The rear of a crate feeding machine, 1,580 mm wide, needs a cover over cables and the ends of two beams, which stand up to 50 mm out of the frame. The sloping ends of four lane rails also stand out at the loading edge, by 12 mm at a height of 1,005 mm and by less above it. Flat 2 mm end plates, flush with the frame's sides, close this part at both ends and carry its fixings. It spans heights from 167 to 1,060 mm above the floor, just under the loading edge, and may stand out 350 mm at the top but only 120 mm at the bottom, where the loader's feet are. People rest a 15 kg crate on top. A service door of 640 x 740 mm hangs on two hooks, 620 mm apart and 250 mm above its middle, and is held by four M4 screws, 620 x 660 mm apart. Eighteen a year are built.

The foot room and the shelf on top suggest one sloping panel, 100 mm out at the bottom and 310 mm at the top.

Folding it from a single 2 mm S235 sheet, 1,576 mm wide between the end plates, needs only straight bends and leaves no seam on top. The shelf ends 14 mm short of the frame, clear of the lane rails, in a 50 mm lip turned down, and a 25 mm lip stiffens the bottom. If the shelf's lip carries half of a 150 N crate alone at mid-span, it sees 75 × 1.576 / 4 = 30 N m, about 35 MPa.

The door opening is 600 x 700 mm, so the door laps it by 20 mm all round. Slots of 10 x 26 mm take the hooks, and M4 nuts are pressed into the sheet, which is too thin to tap.

The part in CadQuery (millimetres):

```python
"""Cover hood."""

import math
import cadquery as cq

WIDTH = 1580
OUTER_Y = WIDTH / 2
THIN = 2
CLINCH_HOLE = {4: 5.4, 5: 6.4, 6: 8.7}
COVER_TOP = 1060
COVER_LOW = 167
COVER_DEEP = 310
COVER_SHALLOW = 100
COVER_GAP, COVER_LIPS = 14, (25, 50)
DOOR_W, DOOR_H, DOOR_LAP, DOOR_DROP = 600, 700, 20, 440
HOOK_Y = 250
HOOK_SLOT = (10, 26)
Z = cq.Vector(0, 0, 1)


def sin(angle):
    return math.sin(math.radians(angle))


def cos(angle):
    return math.cos(math.radians(angle))


def corners(a, b):
    return [(i * a / 2, j * b / 2) for i in (-1, 1) for j in (-1, 1)]


COVER_LEAN = math.degrees(math.atan2(COVER_DEEP - COVER_SHALLOW, COVER_TOP - COVER_LOW))
DOOR_PLANE = cq.Plane(
    origin=(-COVER_DEEP + DOOR_DROP * sin(COVER_LEAN), 0, COVER_TOP - DOOR_DROP * cos(COVER_LEAN)),
    xDir=(0, -1, 0),
    normal=(-cos(COVER_LEAN), 0, -sin(COVER_LEAN)),
)
DOOR_HOLES = corners(DOOR_W + DOOR_LAP, DOOR_H - 2 * DOOR_LAP)
HOOKS = [(s * (DOOR_W + DOOR_LAP) / 2, HOOK_Y) for s in (-1, 1)]


def folded(points, t, half_width):
    """A folded sheet, from the corners of its outer surface in XZ; the inside radius is t."""
    p = [cq.Vector(*q) for q in points]
    normals = [(b - a).normalized().cross(Z) for a, b in zip(p, p[1:])]
    outer, inner = [], []
    for i, q in enumerate(p):
        a, b = normals[max(i - 1, 0)], normals[min(i, len(normals) - 1)]
        n = q + (a + b) * (t / (1 + a.dot(b)))
        outer.append((q.x, q.y))
        inner.append((n.x, n.y))
    sheet = (
        cq.Workplane("XZ", origin=(0, half_width, 0))
        .polyline(outer + inner[::-1])
        .close()
        .extrude(2 * half_width)
    )
    for bends, radius in ((outer[1:-1], 2 * t), (inner[1:-1], t)):
        for x, z in bends:
            sheet = sheet.edges("|Y").edges(cq.selectors.NearestToPointSelector((x, 0, z))).fillet(radius)
    return sheet


def window(x, y, w, h, r, plane, depth=20):
    """The cutter for a window with rounded corners."""
    return (
        cq.Workplane(plane)
        .center(x, y)
        .box(w, h, 2 * depth)
        .edges(cq.selectors.ParallelDirSelector(plane.zDir))
        .fillet(r)
    )


low, high = COVER_LIPS
hood = folded(
    [
        (low - COVER_SHALLOW, COVER_LOW),
        (-COVER_SHALLOW, COVER_LOW),
        (-COVER_DEEP, COVER_TOP),
        (-COVER_GAP, COVER_TOP),
        (-COVER_GAP, COVER_TOP - high),
    ],
    THIN,
    OUTER_Y - THIN,
)
hood = hood.cut(window(0, 0, DOOR_W, DOOR_H, 10, DOOR_PLANE))
for x, y in HOOKS:
    hood = hood.cut(window(x, y + HOOK_SLOT[1] / 2, *HOOK_SLOT, 2, DOOR_PLANE))
hood = hood.cut(
    cq.Workplane(DOOR_PLANE).pushPoints(DOOR_HOLES).circle(CLINCH_HOLE[4] / 2).extrude(-2 * THIN)
)

result = hood
```
